The cabin canopy of a small aircraft hinges at its front edge on two of these lugs, one each side, so 20 are needed a year. Measure from the pivot axis. The flat rear face of a 3 mm aluminium bulkhead stands 147.8 mm ahead, and the lug is carried by that face alone. The canopy's arm turns on an M6 shoulder screw at the pivot, on the lug's outboard side. A 300 N gas spring pushes down on a 12.7 mm thick threaded pad, 11.2 mm aft and 285.8 mm below. Its push leans forward, 41° from straight down with the canopy shut and 13° with it fully open. With the canopy fully open, the arm's tail pushes aft with about 210 N on an M6 stop screw, 2.1 mm aft and 109.6 mm below. The body's skin passes 20 mm above the pivot, and a floor rail lies 502 mm below it.

The spring pushes down and forward at its foot and, through the canopy, up and aft at the pivot. If both points sit on one plate, most of that force closes inside the plate, and the thin bulkhead is left with little more force than the canopy's weight. A couple remains: with the canopy shut the spring's line passes 194 mm from the pivot, so 300 N × 194 mm = 58 N m goes into the bulkhead. With the canopy fully open, the stop screw closes the couple inside the plate too. So I make a single upright lug that holds pivot, stop and spring foot.

It is laser-cut from 9.53 mm 6061-T6, which gives the M6 shoulder screw about 7 mm of full thread. Its front edge runs down the bulkhead for 458 mm. That long weld spreads what load remains over sheet that is soft across its face: the couple pulls and pushes with at most about 6 × 58,000 / 458² = 1.7 N per mm of weld.

A large window takes out the idle middle. It leaves a 20 mm strip along the weld and a rear leg at least 35 mm wide at the stop and the foot. The top ends 12 mm above the pivot, under the skin. A 10 mm hole lies behind the spring's pad.

CAD program (FreeCAD, mm):

```python
"""Hinge lug. Carries the pivot, the stop screw and the gas spring's foot, and runs down the bulkhead to just above the floor rail.

Drawn from the side: x runs aft from the aircraft's nose tip and y up from the ground, so the pivot lies at (1813.8, 1117.8).
"""

import math
import FreeCAD as App
import Part
from FreeCAD import Vector

CAP_HEAD = {3: (5.5, 2.5), 4: (7, 3), 5: (8.5, 4), 6: (10, 5), 8: (13, 6)}  # ISO 4762: head, key
SILL_Z, SILL_TILT = 660, 11.1  # the plane under nose deck and canopy
SPARS = {"front": (310, 50.8, 76.2), "rear": (480, 44.45, 44.45)}  # from the leading edge, width, height
SHIM_T = 0.76
WINGS = {"Canard": (1160, 540, 0, 3530), "Wing": (4330, 1536, 6.3, 4323)}  # leading edge, underside at the centreline, droop, half span
FRAME_T = 3.04
FRAMES = {  # front face, the way its flanges point, heights of the side panel's screws, windows (half width, bottom, top)
    "Canard rear": (WINGS["Canard"][0] + SPARS["rear"][0] + SPARS["rear"][1] / 2 + SHIM_T, 1, (730, 930), [(110, 475, 515), (85, 660, 990)]),
}
FLOOR_Z = 615
CANOPY_PIVOT, CANOPY_RANGE = (1868, 100), 70
ARM_T = 9.53
ARM_TAIL = (180, 110, 28)
STRUT_FOOT = (1825, 832)


def outline(corners, radius=0):
    """A polygon with rounded corners: (u, v), or (u, v, a radius of its own)."""
    points, ends, edges = [Vector(*corner[:2], 0) for corner in corners], [], []
    arcs = []
    for k, point in enumerate(points):
        r = corners[k][2] if len(corners[k]) > 2 else radius
        if not r:
            ends.append((point, point))
            arcs.append(None)
            continue
        back = (points[k - 1] - point).normalize()
        ahead = (points[(k + 1) % len(points)] - point).normalize()
        half = back.getAngle(ahead) / 2
        start, end = point + back * (r / math.tan(half)), point + ahead * (r / math.tan(half))
        middle = point + (back + ahead).normalize() * (r / math.sin(half) - r)
        ends.append((start, end))
        arcs.append(Part.Arc(start, middle, end).toShape())
    for k, arc in enumerate(arcs):
        edges.append(Part.LineSegment(ends[k - 1][1], ends[k][0]).toShape())
        if arc:
            edges.append(arc)
    return Part.Face(Part.Wire(edges))


def plate(corners, thickness, holes=(), radius=0):
    """A flat piece on z = 0; holes are (u, v, diameter)."""
    flat = outline(corners, radius).extrude(Vector(0, 0, thickness))
    for u, v, diameter in holes:
        flat = flat.cut(Part.makeCylinder(diameter / 2, thickness + 2, Vector(u, v, -1)))
    return flat


SILL = App.Placement(Vector(0, 0, SILL_Z), App.Rotation(Vector(1, 0, 0), SILL_TILT))


def frame_face(name, way):
    """y of a bulkhead's front (-1) or rear face."""
    return FRAMES[name][0] + FRAME_T * (way > 0)


PIVOT = SILL.multVec(Vector(0, *CANOPY_PIVOT))
ARM = App.Placement(Vector(PIVOT.y, PIVOT.z, 0), App.Rotation(Vector(0, 0, 1), SILL_TILT))  # in side view
STOP_TURN = App.Placement(Vector(0, 0, 0), App.Rotation(Vector(0, 0, 1), ARM_TAIL[0] + CANOPY_RANGE))
STOP_SCREW = (ARM * STOP_TURN).multVec(Vector(ARM_TAIL[1] - 2, (ARM_TAIL[2] + CAP_HEAD[6][0]) / 2, 0))

wall, y, z, (v, w) = frame_face("Canard rear", 1), PIVOT.y, PIVOT.z, STRUT_FOOT
corners = [(wall, FLOOR_Z + 10), (wall + 18, FLOOR_Z + 10, 10), (v + 18, w - 22, 14), (v + 18, w + 20, 40), (y + 18, z + 12, 12), (y - 15, z + 12, 30), (wall, z - 35)]
lug = plate(corners, ARM_T, [(y, z, 6), (STOP_SCREW.x, STOP_SCREW.y, 6), (v, w, 10)])
window = outline([(wall + 20, FLOOR_Z + 45), (v - 20, w - 15), (y - 14, z - 14), (wall + 20, z - 54)], 14)
lug = lug.cut(window.extrude(Vector(0, 0, ARM_T)))

result = lug
Part.show(result)
```
